Film is stretched between two steel rollers that stand upright. This piece closes the lower end of a roller and carries it in its bearing.

- The roller is a steel tube, 50 mm outside, bored to 45 mm for a depth of 21 mm.
- The bearing is a 6203, 17 × 40 × 12 mm, flush with the top of a fixed seat 62 mm across. The seat is open below the bearing, 28 mm wide.
- The turning roller must keep 3 mm above the seat.
- After assembly a 5 mm rubber coat is vulcanised onto the tube and over this piece's rim. The mould closes on what stands out below.
- The bearing carries up to 440 N across the axis. No torque is taken at this end.
- It must never come loose from the tube.
- 400 a year.

One turned piece of S235 does three jobs in a row along its axis. A plug of 45.04 mm, 20 mm long, is pressed into the tube with 0.04 mm of interference. Both parts are steel, so the heat of vulcanising doesn't loosen them.

Next comes a rim 3 mm thick and 50 mm across, flush with the tube. The rubber runs over the joint without a step, and the mould has a clean face and a round journal to close on.

A 22 mm shoulder, 3 mm high, then rests on the bearing's inner ring only, and keeps the roller's end clear of the seat. The journal is 17.01 mm for a light press fit and 13 mm long, 1 mm more than the bearing.

Strength doesn't set the diameter: 440 N at 6 mm from the shoulder bends the 17 mm section with less than 6 MPa.

CAD program (build123d, mm):

```python
"""Lower journal, drawn upside down: the end that goes down into the bearing points to +z."""

from build123d import *

BEARING = {6001: (12, 28, 8), 6002: (15, 32, 9), 6003: (17, 35, 10), 6203: (17, 40, 12), 6204: (20, 47, 14), 6905: (25, 42, 9)}
LEAD_IN = 0.5
PRESS = 0.04
SEAT_GRIP = 0.01
ROLLER_TUBE = 50
ROLLER_CAP = 3
ROLLER_SHOULDER = 22
ROLLER_BORE, ROLLER_PLUG = 45, 20  # the journals' press fit


def outline(corners, plane=Plane.XY):
    """A sketch through corners (u, v) or (u, v, radius)."""
    with BuildSketch(plane) as sketch:
        Polygon(*[c[:2] for c in corners], align=None)
        for u, v, radius in (c for c in corners if len(c) > 2 and c[2]):
            fillet(sketch.vertices().sort_by_distance((u, v, 0))[0], radius)
    return sketch.sketch


def turned(points, mode=Mode.ADD):
    """Revolves about z the profile through (diameter, z) or (diameter, z, chamfer)."""
    spots, corners = [Vector(p[0] / 2, p[1]) for p in points], []
    for k, point in enumerate(points):
        beside = (spots[k - 1], spots[(k + 1) % len(spots)]) if len(point) > 2 else ()
        corners += [spots[k] + (other - spots[k]).normalized() * point[2] for other in beside] or [spots[k]]
    revolve(outline([(c.X, c.Y) for c in corners], Plane.XZ), Axis.Z, mode=mode)


JOURNAL_D = BEARING[6203][0] + SEAT_GRIP


def journal_cap(shoulder=ROLLER_CAP):
    """Profile points of a roller's end cap, whose outer face is z = 0, up to its 6203 seat."""
    plug, end = ROLLER_BORE + PRESS, -ROLLER_CAP - ROLLER_PLUG
    return [(0, end), (plug, end, 1), (plug, -ROLLER_CAP), (ROLLER_TUBE, -ROLLER_CAP), (ROLLER_TUBE, 0), (ROLLER_SHOULDER, 0), (ROLLER_SHOULDER, shoulder), (JOURNAL_D, shoulder)]


end = ROLLER_CAP + BEARING[6203][2] + 1
with BuildPart() as part:
    turned([*journal_cap(), (JOURNAL_D, end, LEAD_IN), (0, end)])

result = part.part
```
